- Five of these in each fan module shut off the air path when the fan stops: 250,000 a year.
- Each hangs in its own cell, 74 mm wide, and turns on a level axis, the datum here.
- Bearing slots at both ends of the cell are 2 mm wide and 77.4 mm apart at their floors.
- The shelf above is 1 mm over the axis. The top of the shelf below is 10.5 mm under it, and reaches 8.2 mm behind it.
- Free depth behind the axis: 17.5 mm, up to the fan.
- The fan's draught, from front to back, must hold it open with less than 15 Pa. Its own weight must shut it, with no spring.
- Backflow pressure when shut: 100 Pa.
- Always upright, indoor air, V-0.

Since weight alone shuts it and little air must lift it, the flap is a plain thin blade with its spindle moulded on, in PC-ABS V0. The mould parts in the blade's middle and needs no slides.

The blade is 1 mm thick. Held level it needs 1,180 x 9.81 x 0.001 = 12 Pa, inside the 15 Pa allowed.

It is 12.2 mm from spindle to tip centre, longer than the drop to the shelf. So it comes to rest leaning 35 degrees back from upright, with its rounded tip on the shelf 7 mm behind the axis. Its weight keeps it there, and backflow presses it down harder. Open, it reaches 12.7 mm back, well short of the fan.

The width of 73.4 mm leaves 0.3 mm at each end, enough to swing freely with little leakage. The spindle is 1.6 mm thick and 77 mm long, with 0.2 mm of play all round.

CAD program (CadQuery, mm):

```python
"""Flap. The fan's air lifts it; its weight and the backflow's pressure lay it on the shelf below. It turns about x."""

from math import cos, radians
import cadquery as cq

FLAP_PITCH = 13
SHELF = 1.5
CELL_WIDTH = 74
FLAP_T = 1
FLAP_LEAN = 35
FLAP_GAP = 0.3
SPINDLE_D = 1.6
SPINDLE_LENGTH = 77
HINGE_DROP = 1.75
FLAP_CHORD = (FLAP_PITCH - HINGE_DROP - (SHELF + FLAP_T) / 2) / cos(radians(FLAP_LEAN))

spindle = cq.Workplane("YZ").circle(SPINDLE_D / 2).extrude(SPINDLE_LENGTH / 2, both=True)

flap = (
    cq.Workplane("YZ")
    .center(FLAP_CHORD / 2, 0)
    .slot2D(FLAP_CHORD + FLAP_T, FLAP_T)
    .extrude(CELL_WIDTH / 2 - FLAP_GAP, both=True)
    .union(spindle)
)

result = flap
```
